Two parallel members, 70 mm apart between centres, join a cart's frame to its steering head; two are needed a year. Each starts at an upright flange face, the datum, and rises at 2.5°. The head block, 45 mm wide, fits between the pair; its rear face is 1,120 mm out, and two M8 bolts clamp across everything at 1,135 and 1,182 mm, inside 12 mm sleeves. When the cart is lifted over a step, 20 kg of battery, fork and wheels hang 1,380 mm out, shared by the pair; gussets support the first 90 mm. A 5 mm supply lead, with a plug at its flange end, runs hidden along each member and must come out underneath, near the head. Outdoor use.

Lifting governs. At the gussets' ends the 196 N acts 1,290 mm away, so each member bends with 127 N m; its own 1.5 kg beyond the gussets adds 8, which makes 135 N m. A 25 mm square steel tube with a 2 mm wall and 3 mm corners has a section modulus of about 1,230 mm³, which gives roughly 110 MPa. S235 yields at 235, so a jolt of twice the weight, 220 MPa, is still carried, with little left over.

A closed tube also hides the lead. It leaves by a 14 mm hole in the lower wall at 1,093 mm, about 27 mm behind the head block; the lead is threaded in from the flange end, so only its bare end passes the hole, which leaves room for a grommet.

The outside width of 25 mm sets the inner faces 45 mm apart, the block's own width. The cross holes are 12.1 mm and chamfered, so that the sleeves can be welded in flush and the bolts can't crush the walls. The root is sawn 2.5° off square to sit flat on the flange, and the tube is 1,201 mm long.

CAD program (FreeCAD, mm):

```python
"""Boom tube. It runs along x from the middle of its root on the flange face; y points down, and the bolts lie along z."""

import FreeCAD as App
import Part
from FreeCAD import Vector

WALL, TUBE_R = 2, 3
SLEEVE_PLAY = 0.1
BOOM_TUBE = 25
BOOM_LEN = 1201
BOOM_RISE = 2.5
BOOM_SLEEVE_D = 12  # welded through a box tube, so that a bolt doesn't crush it
BOOM_BOLT_AT = (1135, 1182)
BOOM_LEAD_AT = 1093
GROMMET_HOLE = 14
Y = Vector(0, 1, 0)
Z = Vector(0, 0, 1)
BOTH = (-1, 1)


def rounded_bar(size, r):
    """A square bar along x, with rounded long edges, that starts ahead of the root."""
    length = BOOM_LEN + BOOM_TUBE
    bar = Part.makeBox(length, size, size, Vector(-BOOM_TUBE, -size / 2, -size / 2))
    return bar.makeFillet(r, [e for e in bar.Edges if e.Length > length - 1])


def hole(at, along, d, depth):
    return Part.makeCylinder(d / 2, depth + 1, at - along, along)


def countersink(at, along, d):
    return Part.makeCone(d / 2 + 1, 0, d / 2 + 1, at - along, along)


def sleeve_seat(at, along, d, length):
    """Both walls are drilled and chamfered for a weld that is dressed flush."""
    tools = []
    for s in BOTH:
        start = at - along * (s * length / 2)
        tools.append(hole(start, along * s, d + SLEEVE_PLAY, 8).fuse(countersink(start, along * s, d + 3)))
    return tools


tube = rounded_bar(BOOM_TUBE, TUBE_R).cut(rounded_bar(BOOM_TUBE - 2 * WALL, TUBE_R - WALL))

# The root is mitred by the boom's rise
mitre = Part.makeBox(2 * BOOM_TUBE, 2 * BOOM_TUBE, 2 * BOOM_TUBE, Vector(-2 * BOOM_TUBE, -BOOM_TUBE, -BOOM_TUBE))
mitre.rotate(Vector(0, 0, 0), Z, BOOM_RISE)
tube = tube.cut(mitre)

holes = [h for x in BOOM_BOLT_AT for h in sleeve_seat(Vector(x, 0, 0), Z, BOOM_SLEEVE_D, BOOM_TUBE)]
holes.append(hole(Vector(BOOM_LEAD_AT, BOOM_TUBE / 2, 0), -Y, GROMMET_HOLE, 10))
for h in holes:
    tube = tube.cut(h)

result = tube.removeSplitter()
Part.show(result)
```
